A slider in an isolator's handle lets a fitter lock it at off. Datum: the handle's axis, y toward the pointer, z out from the housing wall; mm.

- Handle: slot 3.6 wide, y = -7.35 to 13.35, open at the top, z = 30. Its floor lies at z = 16, but from y = 5.15 on it is open below. The pointer is hollow underneath from y = 9.5, up to z = 27.5.
- A 1.5 cross pin at y = 4.2, z = 27, added last, keeps the slider in.
- Fixed plate: floor at z = 2, wall at radius 14, lip from z = 10.5 to 12.5 inside radius 14 down to 10.5. The lip has one opening, 3.6 wide, at off.
- Lifted by 8, the slider must take shackles of 5 to 7 and block a 2 N m turn. Elsewhere it must not lift.
- Gloved hands, hose water, 10,000 a year.

The slot is narrow and the outline busy, so the slider is a flat plate 3 thick, moulded lying down in glass-filled polyamide.

Its leg passes the handle and ends in a toe between z = 2.4 and 9.7, reaching out to y = 13. That runs under the lip with 0.8 to spare, so away from off the slider rises no further. At off the toe enters the opening.

Lifted by 8, leg and toe stand across the joint of handle and plate like a bolt. A 2 N m turn loads them with about 170 N at 11.8 from the axis; over 7.5 x 3 that is 8 MPa in shear.

The window is 7.7 wide. Its sill meets the pin after exactly 8, and 7.1 of its height then stands above the handle for the shackle. The padlock keeps the slider up.

The head stands 6.5 above the handle, with a 12 x 3.4 slot to pull it by.

The part in CadQuery (millimetres):

```python
"""Padlock slider. Lifted, its toe is a bolt between the plate's seat and the handle's slot, and its window comes out for a padlock."""

import cadquery as cq

GRIP_TOP = 30
NOSE_UNDER = 27.5
SLIDER, SLIDER_Y, SLIDER_TOP = 3, (-7, 13), 36.5
SLIDER_LEG, SLIDER_SEAT, SLIDER_TOE, SLIDER_LIFT = (5.5, 9), 16, (2.4, 9.7), 8
SLIDER_PIN = 1.5
SLIDER_PIN_AT = (4.2, 27)
SHACKLE, SHACKLE_Y = 7.1, (-2.5, 5.2)  # the lifted slider's window takes padlocks and hasps of 5 to 7 mm

(tail, tip), (back, front), (sole, toe) = SLIDER_Y, SLIDER_LEG, SLIDER_TOE
outline = [(tail, SLIDER_SEAT), (back, SLIDER_SEAT), (back, sole), (tip, sole), (tip, toe), (front, toe), (front, NOSE_UNDER), (tip, NOSE_UNDER), (tip, SLIDER_TOP), (tail, SLIDER_TOP)]


def is_seat_corner(edge):
    """The corner between seat and leg, which stays sharp."""
    center = edge.Center()
    return abs(center.y - back) < 0.01 and abs(center.z - SLIDER_SEAT) < 0.01


slider = (
    cq.Workplane("YZ")
    .polyline(outline)
    .close()
    .extrude(SLIDER / 2, both=True)
    .edges("|X exc >Z")
    .filter(lambda edge: not is_seat_corner(edge))
    .fillet(0.5)
    .edges("|X and >Z")
    .fillet(1)
)

slot = (
    cq.Workplane("YZ")
    .center((tail + tip) / 2, SLIDER_TOP - 3.4)
    .slot2D(12, 3.4)
    .extrude(SLIDER, both=True)
)

(near, far), sill, head = SHACKLE_Y, SLIDER_PIN_AT[1] - SLIDER_PIN / 2 - SLIDER_LIFT, GRIP_TOP - SLIDER_LIFT + SHACKLE
window = (
    cq.Workplane("YZ")
    .center((near + far) / 2, (sill + head) / 2)
    .rect(far - near, head - sill)  # its sill stops on the pin
    .extrude(SLIDER, both=True)
    .edges("|X and >Z")
    .fillet(2.5)
    .edges("|X and <Z and <Y")
    .fillet(1)
    .edges("|X and <Z and >Y")
    .fillet(0.5)
)

result = slider.cut(slot).cut(window)
```
